In a screwdriving machine, a toothed belt moves each work table along an aluminium bed. This part sets the belt's tension and then holds the idler at the bed's front end.

- Datum: the bed's front end face and the underside of its 8 mm floor.
- The idler stands on the floor, 29 mm behind the end face. Its M5 screw comes down through a slot that allows 3 mm of movement each way, and stands 6.3 mm out below.
- The belt pulls the idler backward. The motor pulls with up to 165 N, and both strands can carry this: 330 N.
- The fitter must draw the idler forward in fine steps, working from the front, before clamping it.
- The tension is set again and again in service.
- Indoor workshop, two shifts.
- 600 pieces a year.

One piece serves as the idler screw's nut and as the puller. It is an L, milled from S235 bar and zinc plated. Steel suits threads that are short and used again and again.

The 8 mm plate lies under the bed's floor and takes the M5 screw. A 6 mm leg rises before the bed's end and has an M4 thread, level with the middle of the floor. A jack screw in it pushes on the end face and so draws plate and idler forward. Then the M5 screw clamps them.

The leg stands 4 mm before the bed at mid-slot, so the idler can still go back its full 3 mm. The jack presses 4 mm above the plate. At 330 N the leg's root, 16 × 6 mm, sees 330 × 4 / 96 = 14 MPa, far below the steel's 235 MPa.

The model, in build123d:

```python
"""Y tensioner. y runs backward and z up: the bed's front end face lies at y = -8, the underside of its floor at z = -44, and the idler's screw at x = 33, y = 21."""

import math
from collections import namedtuple
from build123d import *

FRONT = (0, -1, 0)
UP = (0, 0, 1)
CUT = Mode.SUBTRACT
ON_BASE = (Align.CENTER, Align.CENTER, Align.MIN)
PITCH = {3: 0.5, 4: 0.7, 5: 0.8, 6: 1, 8: 1.25}
CAP = "Cap screw"
Fix = namedtuple("Fix", "points way d length grip head", defaults=[CAP])


def pair(half, middle=0):
    return (middle - half, middle + half)


BELT_WIDE = 15
PULLEY_LIFT = 2.5
PULLEY_HUB_L = 7.5
PULLEY_RIM = 1.2
PULLEY_PLAY = 0.65
BELT_LIFT = PULLEY_LIFT + PULLEY_HUB_L + PULLEY_RIM + PULLEY_PLAY  # motor flange to the belt's edge
DRIVE_WALL = 8  # the wall that carries motor and idler
IDLER_H = BELT_LIFT + BELT_WIDE + PULLEY_PLAY + PULLEY_RIM - DRIVE_WALL
BED_Y = (-8, 652)
BED_UNDER = -44
Y_BELT_X = 33
Y_IDLER_Y = 21
Y_IDLER_FIX = Fix([(Y_BELT_X, Y_IDLER_Y, BED_UNDER)], UP, 5, 35, DRIVE_WALL + IDLER_H)
Y_JACK_FIX = Fix([(Y_BELT_X, BED_Y[0] - 10, BED_UNDER + DRIVE_WALL / 2)], FRONT, 4, 16, 6)


def at(point, way=UP, x=None):
    """A place whose z points along way."""
    return Plane(point, x_dir=x, z_dir=way).location


def outline(corners):
    """A sketch through corners (u, v) or (u, v, radius)."""
    points = [c[:2] for c in corners]
    if sum(a[0] * b[1] - b[0] * a[1] for a, b in zip(points, points[1:] + points[:1])) < 0:
        points.reverse()
    with BuildSketch() as sketch:
        Polygon(*points, align=None)
        for u, v, radius in [c for c in corners if len(c) == 3 and c[2]]:
            fillet(sketch.vertices().sort_by_distance((u, v, 0))[0], radius)
    return sketch.sketch


def prism(axis, corners, span, mode=Mode.ADD):
    """Extrudes an outline over a span of x (corners are y, z), y (x, z) or z (x, y)."""
    low, high = sorted(span)
    plane = {"x": Plane.YZ.offset(low), "y": Plane.XZ.offset(-high), "z": Plane.XY.offset(low)}[axis]
    extrude(plane * outline(corners), amount=high - low, dir=plane.z_dir, mode=mode)


def rounds(points, way, d, length, mode=Mode.ADD):
    with Locations(*[at(p, way) for p in points]):
        Cylinder(d / 2, length, align=ON_BASE, mode=mode)


def drill(points, way, d, depth):
    rounds(points, way, d, depth, CUT)


def tapped(fix, through=None):
    """The threads of a screw pattern: through a wall, or blind with room under the tip."""
    into = tuple(-v for v in fix.way)
    depth = through or math.ceil(fix.length - fix.grip + 1.5 * PITCH[fix.d])
    drill(fix.points, into, fix.d, depth)
    if not through:
        drill(fix.points, into, round(fix.d - PITCH[fix.d], 1), depth + 2 * PITCH[fix.d])


front = Y_JACK_FIX.points[0][1]
with BuildPart() as nut:
    prism("x", [(front, BED_UNDER - 8), (Y_IDLER_Y + 10, BED_UNDER - 8), (Y_IDLER_Y + 10, BED_UNDER), (front + 6, BED_UNDER), (front + 6, BED_UNDER + 10), (front, BED_UNDER + 10)], pair(8, Y_BELT_X))
    tapped(Y_IDLER_FIX, 8)
    tapped(Y_JACK_FIX, 6)

result = nut.part
```
